Acetylene at 0.5 bar enters a torch's valve body through this connector. It is brazed into a socket 9.5 mm across and 9 mm deep in the body's flat top, which is zero. A slanting gas passage starts at the socket's floor and needs the lowest 3 mm free. The hose has a bought EN 560 union: a G1/8 left-hand nut, 12 mm across flats, which grips the thread from 3 to 9 mm above zero, and a tail whose 45° cone (half angle) seats in a mouth 7.2 mm wide at 9 mm. The tail's bore is 4 mm. An oxygen connector stands 16 mm away with a nut of the same size, so leave room for both nuts and a spanner. Users undo the hose now and then. The year's quantity is 1,500.

Thread, cone and bore must share one axis or the union leaks, so the piece is turned, from free-cutting brass C360, which also brazes easily into the body.

The lower spigot is 9.42 mm across, which leaves 0.04 mm a side for the braze to creep in. It is 6 mm long and so keeps the bottom 3 mm of the socket open to the gas passage.

A collar 12 mm across and 1 thick rests on the body's top. It sets the depth during brazing and is no wider than the nut's flats, so it takes nothing from the room beside the other connector.

Above it a relief 8.33 mm across lets the tool run out. The G1/8 left-hand thread then fills the length from 3 to 9 mm.

The 4 mm bore matches the tail and opens at 45° to 7.2 mm at the mouth, the seat for the union's cone.

The part in FreeCAD (millimetres):

```python
"""Fuel inlet."""

import FreeCAD as App
import Part
from FreeCAD import Vector

BRAZE_GAP = 0.08


def revolved(points):
    """A solid of revolution about z through (radius, z)."""
    corners = [Vector(r, 0, z) for r, z in points]
    face = Part.Face(Part.makePolygon([*corners, corners[0]]))
    return face.revolve(Vector(0, 0, 0), Vector(0, 0, 1), 360)


INLET_SOCKETS = (9, 9.5)
INLET_THREAD = 9.73
INLET_THREAD_Z = (3, 9)
INLET_COLLAR, INLET_SPIGOT_L, INLET_BORE, INLET_MOUTH = (12, 1), 6, 4, 7.2
INLET_H = INLET_THREAD_Z[1]


def inlet(socket_d):
    """A nipple that is brazed into the valve body."""
    spigot_r = (socket_d - BRAZE_GAP) / 2
    collar_r, collar_top = INLET_COLLAR[0] / 2, INLET_COLLAR[1]
    thread_r = INLET_THREAD / 2
    groove_r = thread_r - 0.7
    bore_r, mouth_r = INLET_BORE / 2, INLET_MOUTH / 2

    return revolved([
        # spigot
        (spigot_r - 0.4, -INLET_SPIGOT_L),
        (spigot_r, -INLET_SPIGOT_L + 0.4),
        (spigot_r, 0),
        # collar
        (collar_r - 0.2, 0),
        (collar_r, 0.2),
        (collar_r, collar_top - 0.2),
        (collar_r - 0.2, collar_top),
        # groove
        (groove_r, collar_top),
        (groove_r, INLET_THREAD_Z[0]),
        # thread
        (thread_r, INLET_THREAD_Z[0]),
        (thread_r, INLET_H - 0.6),
        (thread_r - 0.6, INLET_H),
        # mouth and bore
        (mouth_r, INLET_H),
        (bore_r, INLET_H - (mouth_r - bore_r)),
        (bore_r, -INLET_SPIGOT_L),
    ])


result = inlet(INLET_SOCKETS[1])
Part.show(result)
```
